- When an optical module is unlatched, this piece pushes it part way out of its port. The push must be 11.5 to 22 N with the module fully home.
- Datum: x from the port's mouth, y from the port's middle, z from the board's top at x 43.
- The module's rear first touches at x 45.6, between z 7.4 and 8.2, and travels 1.9 mm farther.
- A connector, 11.2 wide, fills the space below z 5.4 back to x 47.6. The cage, and this spring with it, is tilted 1.5 degrees against connector and board, mouth up, about x 43, z -0.9. Seen from the cage, this brings the connector's top rear edge to x 47.4, z 5.5, and the board under the spring up to z 0.2.
- The rear wall's inner face is at x 50.3. It has two windows, 1.4 wide, z 5.9 to 7.5, at y ±4.3. The wall is solderable.
- Side walls at y ±7.0, roof at z 9.45, board at z 0.2 under the spring.
- Air 0 to 55 °C; one for each port, 8,000 a year.

A straight leaf 6.9 mm high would yield: 3 x 190,000 x 0.22 x 1.9/(2 x 6.9²) = 2,500 MPa. I fold the leaf into a hairpin: its back lies on the rear wall, it turns near the board, and its front rises behind the connector and leans forward over it to the module.

The strip is 0.22 mm stainless 301, 12.6 mm wide. It is blanked and bent in a die, closed over a mandrel and nickel plated for solder. A 1.2 mm slit makes two arms, so each can follow the module's rear.

With the back soldered to the wall, only the front and the bottom bend flex. Their lengths, each times its lever squared, come to 70 + 149 = 219 mm³, so I estimate that 0.25 mm strip would push with 190,000 x (12.6 x 0.25³/12) x 1.9/219 = 27 N at full travel. That is 5 N over the limit, and the bottom bend would see 27 x 6.9/(12.6 x 0.25²/6) = 1,400 MPa.

So the strip is 0.22 mm thick. The push is then 27 x (0.22/0.25)³ = 18 N, or 14 N should the solder let go below the lugs. The bottom bend sees 18 x 6.9/(12.6 x 0.22²/6) = 1,200 MPa, which needs strip hard-rolled to a tensile strength of at least 1,500 MPa. Force and set are to be tested.

Two lugs, 1.2 mm wide and bent out 45 degrees, hang in the windows and hold the spring in place for soldering. The front clears the connector by 0.3 mm.

The part in CadQuery (millimetres):

```python
"""Ejector spring."""

from math import cos, copysign, radians, sin
import cadquery as cq

STRIP = 0.22  # 0.25 would push with 27 N, over the limit
PORT_H = 8.95
CAGE_L = 50.3
EJECTOR_W, EJECTOR_SLIT, EJECTOR_R, EJECTOR_X = 12.6, 1.2, 1, 45.7
EJECTOR_FOOT, EJECTOR_FORK, EJECTOR_KNEE, EJECTOR_NOSE, EJECTOR_TOP = 0.9, 3, 5.6, (7.4, 8.2), 9
LUG_Y, LUG_W, LUG_Z, LUG_ANGLE, LUG_L, LUG_RELIEF = 4.3, 1.2, 6.4, 45, 1, 0.4  # its lugs hang in the rear wall


def bent(points, t, r, y=0):
    """Section, in the x, z plane at y, of a strip of thickness t along a middle line, with inside bend radius r."""
    points = [cq.Vector(*p) for p in points]
    along = [(b - a).normalized() for a, b in zip(points, points[1:])]
    across = [cq.Vector(-d.y, d.x) for d in along]
    radius = r + t / 2

    def arcs(side):
        """Start, middle and end of each bend on one side of the strip."""
        bends = []
        for corner, u, v, m, n in zip(points[1:], along, along[1:], across, across[1:]):
            turn = copysign(1, m.dot(v))
            inward = (v - u).normalized()
            centre = corner + inward * (2 * radius / (u + v).Length)
            bends.append([centre - d * (radius - side * turn * t / 2) for d in (m * turn, inward, n * turn)])
        return bends

    first, last = across[0] * (t / 2), across[-1] * (t / 2)
    start, end = points[0] + first, points[-1] + last
    section = cq.Workplane("XZ", origin=(0, y, 0)).moveTo(start.x, start.y)
    for a, b, c in arcs(1):
        section = section.lineTo(a.x, a.y).threePointArc(b, c)
    section = section.lineTo(end.x, end.y)
    end = points[-1] - last
    section = section.lineTo(end.x, end.y)
    for a, b, c in reversed(arcs(-1)):
        section = section.lineTo(c.x, c.y).threePointArc(b, a)
    start = points[0] - first
    return section.lineTo(start.x, start.y).close()


def ejector_lines():
    """Middle lines in x, z of the hairpin, from the top of its back to its nose, and of a lug."""
    back = CAGE_L - STRIP / 2
    front = back - 2 * EJECTOR_R - STRIP
    return ([(back, EJECTOR_TOP), (back, EJECTOR_FOOT), (front, EJECTOR_FOOT), (front, EJECTOR_KNEE), *[(EJECTOR_X, z) for z in EJECTOR_NOSE]],
            [(back, LUG_Z - 1), (back, LUG_Z), (back + LUG_L * sin(radians(LUG_ANGLE)), LUG_Z + LUG_L * cos(radians(LUG_ANGLE)))])


hairpin, lug = ejector_lines()
ejector = bent(hairpin, STRIP, EJECTOR_R - 0.001).extrude(EJECTOR_W / 2, both=True)
ejector = ejector.cut(
    cq.Workplane("XY", origin=(EJECTOR_X, 0, EJECTOR_FORK))
    .box(2 * (hairpin[2][0] - EJECTOR_X + STRIP), EJECTOR_SLIT, PORT_H, centered=(True, True, False))
)
for side in (-1, 1):
    ejector = ejector.cut(
        cq.Workplane("XY", origin=(CAGE_L, side * EJECTOR_W / 2, lug[0][1]))
        .box(1, EJECTOR_W - 2 * (LUG_Y - LUG_RELIEF) + LUG_W, PORT_H, centered=(True, True, False))
    )
for y in (LUG_Y, -LUG_Y):
    ejector = ejector.union(bent(lug, STRIP, EJECTOR_R, y).extrude(LUG_W / 2, both=True))

result = ejector
```
